A hand pump keeps the air it has delivered behind a spring-loaded valve; this is the moving part. The datum is the wide edge of the seat, and plus is into the seat.

- Seat: a 90° cone from 5.2 to 2.5 mm, then a 2.5 mm hole to +3 mm, where it narrows to 1.5 mm.
- Behind the datum the bore is 5.2 mm, as far as -3.6 mm. At -4.8 mm lies a flat floor with a 2.5 mm outlet in the middle.
- Spring: 3.4 mm inside, 4 mm outside, standing on that floor. It only closes the valve lightly.
- Seal: a nitrile O-ring, 2 mm bore and 1 mm cord. It must not be crushed or blown off.
- Back pressure when shut: 20.7 bar.
- When open, the valve must pass air even if pushed fully back, and find its seat again.
- Make 50,000 a year.

The ring seals first and metal carries the load. The ring sits in a 1.1 mm groove between a 4.8 mm head and a small 2.3 mm bead that keeps it on. With the ring seated, the head stands about 0.1 mm off the cone. Back pressure closes that gap and the head lands, which limits the squeeze to about 22%.

The 3 mm tail centres the spring and stops the valve after 1.1 mm of lift. Resting on the floor it would cover the 2.5 mm outlet, so a slot 1 mm wide and 1.6 mm deep crosses its end and lets the air through.

In front, a 1.6 mm nose reaches 2.5 mm beyond the head. At full lift its tip is still just inside the 2.5 mm hole, and a short cone behind it guides the bead in on the way back.

It is turned from brass bar, nose first, so the groove and landing edge are concentric. Then the tail is slotted.

CAD program (FreeCAD, mm):

```python
"""Check poppet. z = 0 is the head's front face, 0.1 mm past the brief's datum when the ring is seated; plus is into the seat."""

import FreeCAD as App
import Part
from FreeCAD import Vector

EDGE = 0.2
SEAT_RING = (2, 1)
VALVE_HEAD_D = 4.8
SEAT_GROOVE_W = 1.1
POPPET_T, POPPET_TAIL_D, POPPET_TAIL_L = 1, 3, 2.8
POPPET_BEAD_D, POPPET_BEAD_L = 2.3, 0.2  # the bead keeps the ring
POPPET_CONE_L, POPPET_NOSE_D, POPPET_NOSE_L = 0.7, 1.6, 2.5  # nose and cone lead it into the seat's hole
POPPET_SLOT_W, POPPET_SLOT_L = 1, 1.6  # passes the air when the tail rests on the floor


def section(*points):
    """Half section about z, through points (diameter, z)."""
    corners = [Vector(d / 2, 0, z) for d, z in points]
    return Part.Face(Part.makePolygon(corners + corners[:1]))


bead = SEAT_GROOVE_W + POPPET_BEAD_L
tail = -POPPET_T - POPPET_TAIL_L

poppet = section(
    (0, tail),
    (POPPET_TAIL_D, tail),
    (POPPET_TAIL_D, -POPPET_T),
    (VALVE_HEAD_D, -POPPET_T),
    (VALVE_HEAD_D, 0),
    (SEAT_RING[0], 0),
    (SEAT_RING[0], SEAT_GROOVE_W),
    (POPPET_BEAD_D, SEAT_GROOVE_W),
    (POPPET_BEAD_D, bead),
    (POPPET_NOSE_D, bead + POPPET_CONE_L),
    (POPPET_NOSE_D, POPPET_NOSE_L - EDGE),
    (POPPET_NOSE_D - 2 * EDGE, POPPET_NOSE_L),
    (0, POPPET_NOSE_L),
).revolve(Vector(0, 0, 0), Vector(0, 0, 1), 360)

slot = Part.makeBox(
    VALVE_HEAD_D,
    POPPET_SLOT_W,
    POPPET_SLOT_L,
    Vector(-VALVE_HEAD_D / 2, -POPPET_SLOT_W / 2, tail),
)

result = poppet.cut(slot)
Part.show(result)
```
